- Keeps the wrist bearing in a robot's forearm.
- Datum: the wrist axis, on the forearm's outer face.
- Bearing: 75 mm outside, flush with that face. Only its outer ring may be touched.
- Forearm: rounded to 62 mm radius here, with six M5 threads on a 91 mm circle, first at 30°.
- A 54 mm hub turns in the middle. From 17 mm above the face it widens to 84 mm.
- Load: 1.8 kN along the axis, when the robot's swing runs into its stop.
- Indoors, some dust.
- 50 pieces a year.

A flat ring does this job, so it is laser cut from 3 mm sheet. In 304 stainless it needs no coating that could lift it off the bearing.

The 68 mm opening covers the outer ring by 3.5 mm all round and leaves 7 mm to the turning hub. The outside is 108 mm, which gives the 5.5 mm screw holes 5.75 mm of edge and stays inside the forearm's round end.

Between bearing and screws the ring bends over a lever of about 10 mm. Spread round the bearing, 1.8 kN gives 75 Nmm per millimetre, or 6 x 75 / 3² = 50 MPa, a quarter of the steel's yield strength. Ring and button heads together stand about 6 mm high, well under the 17 mm below the wide part of the hub.

The model, in OpenSCAD:

```openscad
// Bearing retainer.

$fn = 96;

eps = 0.01;

CLEAR_5 = 5.5;

PITCH_LIP_D = 68;
RETAINER_D = 108;
RETAINER_T = 3;
RETAINER_HOLES = 6;
RETAINER_HOLES_D = 91;
RETAINER_HOLES_START = 30;

// Children evenly spaced on a circle of that diameter.
module ring(count, circle, start = 0) {
    for (k = [0 : count - 1])
        rotate([0, 0, start + 360 * k / count])
            translate([circle / 2, 0])
                children();
}

module retainer_outline() {
    difference() {
        circle(d = RETAINER_D, $fn = 192);
        circle(d = PITCH_LIP_D, $fn = 192);
        ring(RETAINER_HOLES, RETAINER_HOLES_D, RETAINER_HOLES_START)
            circle(d = CLEAR_5);
    }
}

linear_extrude(height = RETAINER_T)
    retainer_outline();
```
